Rear lower housing of a bench titrator, with mains parts inside and a stirrer in its right side. Millimetres: x right and y back from the middle of the front joint, z above the bench.

- Front shell: joins at y 0, 300 wide.
- Cover, 300 x 192: seam at z 151, falling to 138 in front. 3.5 screws enter from below at x ±133 (y 17, z 134.5; y 175, z 144). At the front two, the fascia's 3 mm tabs are clamped between tower and cover.
- Chassis: underside z 11, M4 at x ±100, y 14 and 172.
- Stirrer at (111, 98): foot 109 across on z 7, top 112, 3.5 screws at x 76 and 133. Spills there drain outside. Its 3 mm lead comes from the housing, through a rubber grommet for a 5 mm hole in a 2 mm wall.
- Rear sockets and vents: x −72 to 105, z 39 to 135.
- 6 mm hose at (−74, 88.5). M4 stand peg at right, y 171, z 106.
- Feet at (±117, 181) carry half of 10 kg.
- 1,500 a year, tooling spread over five.

Spilt sample must never reach the mains parts, and that decides the inside of this box. I mould it in flame-retardant ABS, since 7,500 pieces in five years carry the tool. Outer walls are 3 mm, with 0.75° of draft.

A curved wall stands about 2.5 mm outside the stirrer and shuts it off from the electrics. Draft on both faces takes it from 1.8 mm thick at the seam to 4.3 mm at the floor. Spills run down inside it to three 10 mm holes, which reach 2.4 mm beyond the stirrer's foot and so stay open. The stirrer's lead passes through a 5 mm hole at z 136, far above the wet floor. Spills can still run down the wall past this hole, so a rubber grommet must close it round the lead.

Four hollow towers let the cover's screws be driven from below, so none shows on top. Low bosses lift the chassis 4 mm off the floor. The rear is open from z 30 upward for the sockets. The sides of that opening lean 4°, so the mould can shut on them without a slide.

The model, in CadQuery:

```python
"""Body."""

from math import cos, hypot, radians, sin, tan
import cadquery as cq

HALF, DEPTH, FLOOR, WALL, DRAFT = 150, 192, 4, 3, 0.75
FILLET, THIN_FILLET, RIB_FILLET, SHUT_OFF = 1.5, 1.2, 0.75, 4  # radii inside the mouldings, and the lean of edges at which a mould shuts
COVER_FRONT, COVER_TOP, COVER_SKIRT, CROWN_END = 152, 165, 14, 100
TOWERS = [(x, y, top) for x in (-133, 133) for y, top in ((17, 134.5), (175, 144))]
NICHE_R = 58.5
NICHE_T = 1.8
GROMMET_Z = 136
REAR_GAP = (-85, 118, 30)  # left, right and sill of the opening for the sockets
CHASSIS_Z = 11
CHASSIS_SCREWS = [(x, y) for x in (-100, 100) for y in (-22, 14, 172)]
BX = -66
BY = 75
DRAIN = (-8, 13.5)
SX = 111
SY = 98
STIRRER_R = 56
STIRRER_SEAM = 149
THIN = 2.5
STIRRER_SCREWS = [(-35, 0), (22, 0)]
CY = 171
PEG_Z = 106


def polar(r, angle, x=0, y=0):
    return x + r * cos(radians(angle)), y + r * sin(radians(angle))


NICHE_DRAINS = [polar(52, a, SX, SY) for a in (120, 180, 240)]
PEG_X = HALF - (140 - PEG_Z) * tan(radians(DRAFT))


def turned(profile):
    """A body of revolution from (r, z) points."""
    return cq.Workplane("XZ").polyline(profile).close().revolve(360, (0, 0, 0), (0, 1, 0))


def cone(r, z0, z1, draft):
    """Radius r at z0, narrowing toward z1 by the draft."""
    return turned([(0, z0), (r, z0), (r - abs(z1 - z0) * tan(radians(draft)), z1), (0, z1)])


def slab(x0, x1, y0, y1, z0, z1, draft):
    """A block with these sides at z0, narrowing toward z1 by the draft."""
    lean = abs(z1 - z0) * tan(radians(draft))
    return (
        cq.Workplane("XY", origin=((x0 + x1) / 2, (y0 + y1) / 2, z0))
        .rect(x1 - x0, y1 - y0)
        .workplane(offset=z1 - z0)
        .rect(x1 - x0 - 2 * lean, y1 - y0 - 2 * lean)
        .loft(ruled=True)
    )


def tower(z0, top):
    """A hollow screw tower, and the room in it for screw and driver."""
    root = 7.3 + (top - z0) * tan(radians(0.6))
    post = turned([(0, z0 - 1), (root + FILLET, z0 - 1), (root + FILLET, z0), (root, z0), (7.3, top), (0, top)])
    post = post.edges("%CIRCLE").edges(cq.selectors.RadiusNthSelector(1)).fillet(THIN_FILLET)

    low, shelf = z0 - 9, top - THIN
    mouth = 4.9 + (shelf - low) * tan(radians(0.6))
    room = turned([(0, low), (mouth, low), (4.9, shelf), (2, shelf), (2, top + 1), (0, top + 1)])
    room = room.edges("%CIRCLE").edges(cq.selectors.RadiusNthSelector(1)).fillet(THIN_FILLET)
    return post, room


def tub(inset, low):
    lean = 30 * tan(radians(DRAFT))
    return slab(inset - HALF - lean, HALF + lean - inset, -HALF, DEPTH + lean - inset, 170, low, DRAFT)


def crown(drop):
    """All that lies behind the front plane and under the cover's curved top, lowered by drop."""
    return (
        cq.Workplane("YZ")
        .moveTo(DEPTH + 60, COVER_TOP - drop)
        .lineTo(CROWN_END, COVER_TOP - drop)
        .tangentArcPoint((0, COVER_FRONT - drop), relative=False)
        .lineTo(0, -60)
        .lineTo(DEPTH + 60, -60)
        .close()
        .extrude(HALF + 60, both=True)
    )


def niche_wall():
    low, high = ((COVER_TOP - COVER_SKIRT - z) * tan(radians(0.5)) for z in (0, 180))
    return turned(
        [(NICHE_R - low, 0), (NICHE_R + NICHE_T + low, 0), (NICHE_R + NICHE_T + high, 180), (NICHE_R - high, 180)]
    ).translate((SX, SY, 0))


def below_mouth(edge):
    return edge.positionAt(0.5).z < 169


def along_niche_wall(edge):
    """Whether the edge runs along a face of the niche's wall, below the mouth."""
    point = edge.positionAt(0.5)
    return below_mouth(edge) and abs(hypot(point.x - SX, point.y - SY) - NICHE_R) < 4


def rear_gap():
    left, right, sill = REAR_GAP
    return slab(left - 2, right + 2, DEPTH - 20, DEPTH + 20, 170, sill, SHUT_OFF)


# spills round the stirrer run down inside this wall, and out through the floor
rooms = tub(WALL, FLOOR + WALL).edges().filter(below_mouth).fillet(FILLET).cut(niche_wall())

body = tub(0, FLOOR).intersect(crown(COVER_SKIRT))
for room in rooms.solids().vals():
    body = body.cut(cq.Workplane(obj=room).edges().filter(along_niche_wall).fillet(RIB_FILLET))
body = body.cut(rear_gap())

stirrer = cone(STIRRER_R + 0.5, STIRRER_SEAM + 20, FLOOR + WALL, 0.55)
body = body.cut(stirrer.translate((SX, SY, 0)))
body = body.cut(cq.Workplane("XY").pushPoints(NICHE_DRAINS).circle(5).extrude(FLOOR + WALL))

for x, y, top in TOWERS:
    post, room = tower(FLOOR + WALL, top)
    body = body.union(post.translate((x, y, 0))).cut(room.translate((x, y, 0)))

for x, y in [p for p in CHASSIS_SCREWS if p[1] > 0]:
    body = body.union(cone(4.5, FLOOR + WALL, CHASSIS_Z, 1).translate((x, y, 0)))
    body = body.cut(cone(2.4, CHASSIS_Z, 0, 1).translate((x, y, 0)))

body = body.cut(
    cq.Workplane("XY").pushPoints([(SX + x, SY + y) for x, y in STIRRER_SCREWS]).circle(2).extrude(CHASSIS_Z)
)
body = body.cut(cq.Workplane("XY").center(BX + DRAIN[0], BY + DRAIN[1]).circle(3.5).extrude(CHASSIS_Z))

# for the stirrer lead's grommet and the stand's peg
body = body.cut(cq.Workplane("XZ", origin=(SX, SY - NICHE_R + 1, GROMMET_Z)).circle(2.5).extrude(5))
body = body.cut(cq.Workplane("YZ", origin=(PEG_X - 4, CY, PEG_Z)).circle(2.05).extrude(5))

result = body
```
